- Holds the fixed end of a pivot pin, on which a wheel arm of a 600 kg lifting robot swings.
- Datum: the face on which the pin's shoulder seats; depth runs inward.
- Pin: shoulder 25 mm in diameter, then a 20 mm shank 18 mm long, then M16 thread from 22 to 42 mm deep. It is screwed in from outside.
- A bronze flange, 25 mm inside and 35 outside, turns against the same face.
- Frame: a 6 mm steel side plate, outer face 10 mm deep. Two of the four positions have a second 6 mm plate on its outside.
- Room: 50 mm deep, 60 mm across. The two positions without the second plate have less. A 4 mm cross rib forks round the socket there, with a slot 34.2 mm wide that ends 46 mm deep. Inside the side plate, a bracket that lies flat on it comes within 19.8 mm of the pin's axis at one of them, and a motor driver's case within 21 mm at the other.
- Load: 4 kN square to the pin, taken 22 mm outside the face, in either direction.
- 2,000 a year.

About the middle of the pin's 18 mm shank the load has a lever of 22 + 9 = 31 mm, which makes 124 N m. If the shank took that alone, the pressure at its ends would be about 6 × 124,000 / (20 × 18²) + 4,000 / (20 × 18) = 126 MPa. S235 stands that, and it welds readily to the frame, so no harder steel is needed.

The socket is turned from bar, 34 mm across and 46 long. That leaves a 7 mm wall round the shank, and a face almost as wide as the bronze flange. The length lets it pass right through the side plates, so it can be welded on both sides of them. Where the bracket's corner comes within 2.8 mm of the socket, the inner weld stops short of it, so that the bracket still lies flat.

The 20 mm bore runs 21 mm deep, 3 more than the shank, so the shoulder seats before the shank bottoms. M16 follows through to the back, with 20 mm engaged.

Welding would pull a finished bore out of round. Bore and thread are therefore reamed and tapped once the socket is in the frame.

The model, in CadQuery:

```python
"""Pivot socket."""

import cadquery as cq

PIVOT_SHANK_D = 20
PIVOT_THREAD = 16
PIVOT_SOCKET_D = 34
PIVOT_SOCKET_L = 46

SHANK_L = 18
PIVOT_BORE_L = SHANK_L + 3
PIVOT_SOCKET = [
    (PIVOT_THREAD / 2, -PIVOT_SOCKET_L),
    (PIVOT_SOCKET_D / 2 - 0.5, -PIVOT_SOCKET_L),
    (PIVOT_SOCKET_D / 2, -PIVOT_SOCKET_L + 0.5),
    (PIVOT_SOCKET_D / 2, -0.5),
    (PIVOT_SOCKET_D / 2 - 0.5, 0),
    (PIVOT_SHANK_D / 2 + 0.3, 0),
    (PIVOT_SHANK_D / 2, -0.3),
    (PIVOT_SHANK_D / 2, -PIVOT_BORE_L),
    (PIVOT_THREAD / 2, -PIVOT_BORE_L - 1),
]

result = cq.Workplane("XZ").polyline(PIVOT_SOCKET).close().revolve(360, (0, 0), (0, 1))
```
